- Two of these carry the rear of a vacuum oven's hot chamber above the cabinet's sheet base; the chamber's front is fixed to the cabinet.
- Datum: upper face of the base and rear face of the chamber's back plate. The plate is 304, 8 mm thick, and its lower edge is 131.5 mm up.
- The base is 1.5 mm sheet. It has a slot 8 x 4.5 mm for an M4 screw from below, long side front to back, centred 22 mm behind the plate. Nothing above the base can be held while the screw is turned.
- The chamber runs at 200 °C and grows 1.3 mm to the rear. The base should stay cool.
- Load: a full chamber weighs about 50 kg, with up to 60% of it at the rear: 50 x 9.81 x 0.6 / 2 = 150 N on each.
- An earth stud with a 12 mm flange is welded on one of them, 39.5 mm up.
- The insulation leaves a notch 42 mm wide.
- 800 a year.

Strength is easy here: 150 N on 30 x 4 mm is 1.3 MPa. Heat and growth decide the shape. An L of 4 mm 304, laser cut, folded and tapped, meets both.

- Stainless steel conducts poorly. Over the free 131 mm, with 150 K across it, a leg passes 16 x 0.00012 x 150 / 0.131 = 2 W. It also welds directly to the 304 plate.
- At 170 mm high it overlaps the back plate by 38 mm, enough for a weld down each side.
- The 32 mm toe rests on the base and slides there as the chamber grows. The M4 screw has 2 mm of travel each way in its slot, against 1.3 mm needed. It is only just seated, with threadlocker: a tight screw would clamp the toe to the base, and the leg would bend instead.
- The toe itself is tapped, since no nut can be held. Its 4 mm give almost six turns of M4.
- The 30 mm width takes the earth stud's flange and leaves 6 mm a side in the insulation's notch.

The model, in OpenSCAD:

```openscad
// Leg.

$fn = 96;

M4 = [4, 0.7];
WALL_R = 5;
LEG_W = 30;
LEG_H = 170;
LEG_T = 4;
LEG_TOE = 32;
LEG_HOLE = 22;
eps = 0.01;

// Rectangle from the origin, rounded at the origin only.
module rounded_corner(w, h, r) {
    hull() {
        translate([r, r]) circle(r);
        translate([r, 0]) square([w - r, h]);
        translate([0, r]) square([w, h - r]);
    }
}

// Section of a sheet with one leg bent up at the inner radius r.
module angle(w, h, t, r) {
    difference() {
        rounded_corner(w, h, r + t);
        translate([t, t]) rounded_corner(w - t + eps, h - t + eps, r);
    }
}

difference() {
    rotate([90, 0, 90])
        linear_extrude(LEG_W, center = true)
            angle(LEG_TOE, LEG_H, LEG_T, WALL_R);
    translate([0, LEG_HOLE, -eps])
        cylinder(h = LEG_T + 2 * eps, r = M4[0] / 2);
}
```
